Cooks grab these baskets hundreds of times a shift, so the handle has to be simple and strong. It belongs to a round noodle basket that weighs 1.2 kg full, and we need 1,200 a year.

Zero is the centre of the basket's rim. The rim is a 5 mm wire ring, 144 mm across outside; the handle is welded to it. In the machine the rim rests on a ring of 5 mm rod, 146 mm across outside, whose wire is centred 4.9 below the rim's; nothing of the handle may touch it. On one side two rods of the same 5 mm run out from the ring at its level, 37 mm clear of each other, and turn upright 82 out from the centre; the handle must rise between them and touch neither. A plastic grip, 174 long, closes over two parallel legs 26 apart and starts 33 above the rim. Above the grip the basket should hang from a 15 mm rail. The cap of a lift post begins 142 out. Boiling water, steam and dishwashing are daily life.

One length of 304 wire makes the whole handle, so the only joints that carry the basket are at the rim. Held by the grip, 11.8 N acts 89 mm away. Each of the two wires sees 0.52 N m, which is 125 MPa in 3.5 mm wire. A 3 mm wire would see about 200 MPa, where annealed 304 starts to yield.

Each end follows the rim for 18 mm and is welded along it; a butt joint would put that bending into one spot. The ends clear the ring by 1.6 mm, but they cross right over the two rods where these leave it: 4.9 mm between centres, less 4.25 mm for half of each wire, leaves only 0.65 mm. The welding jig must therefore hold the ends level with the rim.

The wires then run outward and turn up 89 mm from the centre. They are 29.5 mm wide overall, leaving nearly 4 mm to each rod. The straight part reaches 228 mm above the rim and holds the full grip.

At the top both wires bend over outward through 140° on an 11 mm radius and join in a half circle. That hook takes a 15 mm rail, has no sharp end and stays about 20 mm clear of the post's cap.

The model, in FreeCAD:

```python
"""Basket handle."""

import math
import FreeCAD as App
import Part
from FreeCAD import Vector

RIM_RADIUS = 69.5
RIM_WIRE = 5
HANDLE_WIRE, HANDLE_HALF, HANDLE_R, HANDLE_BEND, HANDLE_RISE = 3.5, 13, 89, 8, 228
HOOK_RADIUS, HOOK_ANGLE, HOOK_DROP = 11, 140, 6
LAP_ANGLE, LAP_BEND = 14, 5.5  # each end of the handle follows the rim for 18 and is welded along it


def bent(d, start, heading, toward, moves):
    """Sweeps a rod along the bender's moves: ("FEED", mm), ("TURN", degrees), ("BEND", degrees, radius)."""
    at, way, side, edges = Vector(*start), Vector(*heading), Vector(*toward), []
    for move, *sizes in moves:
        if move == "TURN":
            side = App.Rotation(way, sizes[0]).multVec(side)
        elif move == "FEED":
            end = at + way * sizes[0]
            edges.append(Part.LineSegment(at, end).toShape())
            at = end
        else:
            angle, radius = sizes
            centre, about = at + side * radius, way.cross(side)
            half, full = App.Rotation(about, angle / 2), App.Rotation(about, angle)
            middle = centre - half.multVec(side) * radius
            end = centre - full.multVec(side) * radius
            edges.append(Part.Arc(at, middle, end).toShape())
            at, way, side = end, full.multVec(way), full.multVec(side)
    profile = Part.Wire(Part.Circle(Vector(*start), Vector(*heading), d / 2).toShape())
    return Part.Wire(edges).makePipeShell([profile], True, False)


def cos(degrees):
    return math.cos(math.radians(degrees))


def sin(degrees):
    return math.sin(math.radians(degrees))


LAP_RADIUS = RIM_RADIUS + (RIM_WIRE + HANDLE_WIRE) / 2
LAP_START = math.degrees(math.asin((HANDLE_HALF + LAP_BEND) / (LAP_RADIUS + LAP_BEND)))
LAP_END = LAP_START + LAP_ANGLE
HANDLE_LAP = [("BEND", LAP_ANGLE, LAP_RADIUS), ("TURN", 180), ("BEND", 90 - LAP_START, LAP_BEND)]
HANDLE_LEG = [
    ("FEED", HANDLE_R - HANDLE_BEND - (LAP_RADIUS + LAP_BEND) * cos(LAP_START)), ("BEND", 90, HANDLE_BEND), ("FEED", HANDLE_RISE - HANDLE_BEND),
    ("TURN", 180), ("BEND", HOOK_ANGLE, HOOK_RADIUS), ("FEED", HOOK_DROP),
]
HANDLE_PATH = (
    (LAP_RADIUS * cos(LAP_END), -LAP_RADIUS * sin(LAP_END), 0), (sin(LAP_END), cos(LAP_END), 0), (-cos(LAP_END), sin(LAP_END), 0),
    [*HANDLE_LAP, ("TURN", -90), *HANDLE_LEG, ("TURN", 90), ("BEND", 180, HANDLE_HALF), ("TURN", -90), *HANDLE_LEG[::-1], ("TURN", 90), *HANDLE_LAP[::-1]],
)

result = bent(HANDLE_WIRE, *HANDLE_PATH)
Part.show(result)
```
